The cabinet of a 220 kg machine stands on four uprights. Design the upright. Heights are from its lower end.

1. It fills the 675 mm between a 48 x 48 mm foot plate and a side beam 40 mm wide.
2. A side rail of 40 x 40 mm butts against it from 0 to 40 mm. Its faces must be flush with beam and rail.
3. A cover panel is held on its inner face by M6 screws at 120 and 560 mm, on the middle of the face. Nobody can reach behind that face once the cabinet is joined.
4. On an uneven floor two uprights carry everything, with 10 kg of work: 1,130 N each.
5. The neighbours are mild steel, joined for good. The cabinet is wiped down in a clean room.
6. 240 a year.

The flush faces fix the outside at 40 x 40 mm, so a standard square tube does the job with two saw cuts. S235 welds to its mild steel neighbours, and the post is powder-coated with the finished body.

The load hardly matters. With a 3 mm wall the section through a screw hole is about 394 mm², so 1,130 N gives 2.9 MPa. The wall is there for the welds and for the nuts it holds, not for strength.

A 3 mm wall is too thin for a good M6 thread, and a loose nut inside could not be reached. The inner face therefore has two 9 mm holes, at 120 and 560 mm, for knurled rivet nuts that are set from outside. Both holes lie in one face and go through one wall only, so the other three faces stay plain.

The model, in CadQuery:

```python
"""Post."""

import cadquery as cq

RIVET_NUT = {5: (7, 8.5), 6: (9, 10), 8: (11, 13)}

TUBE, TUBE_WALL = 40, 3
BEAM_H = 100
FRAME_BOTTOM = 50
FRAME_TOP = 825
POST_H = FRAME_TOP - BEAM_H - FRAME_BOTTOM
PANEL_SCREW_Z = (170, 610)


def box_tube(width, height, wall):
    outer = cq.Workplane("XY").rect(width, width).extrude(height).edges("|Z").fillet(2 * wall)
    bore = width - 2 * wall
    inner = cq.Workplane("XY").rect(bore, bore).extrude(height).edges("|Z").fillet(wall)
    return outer.cut(inner)


def make_post():
    holes = (
        cq.Workplane("YZ", origin=(-TUBE / 2, 0, 0))
        .pushPoints([(0, z - FRAME_BOTTOM) for z in PANEL_SCREW_Z])
        .circle(RIVET_NUT[6][0] / 2)
        .extrude(TUBE_WALL)
    )
    return box_tube(TUBE, POST_H, TUBE_WALL).cut(holes)


result = make_post()
```
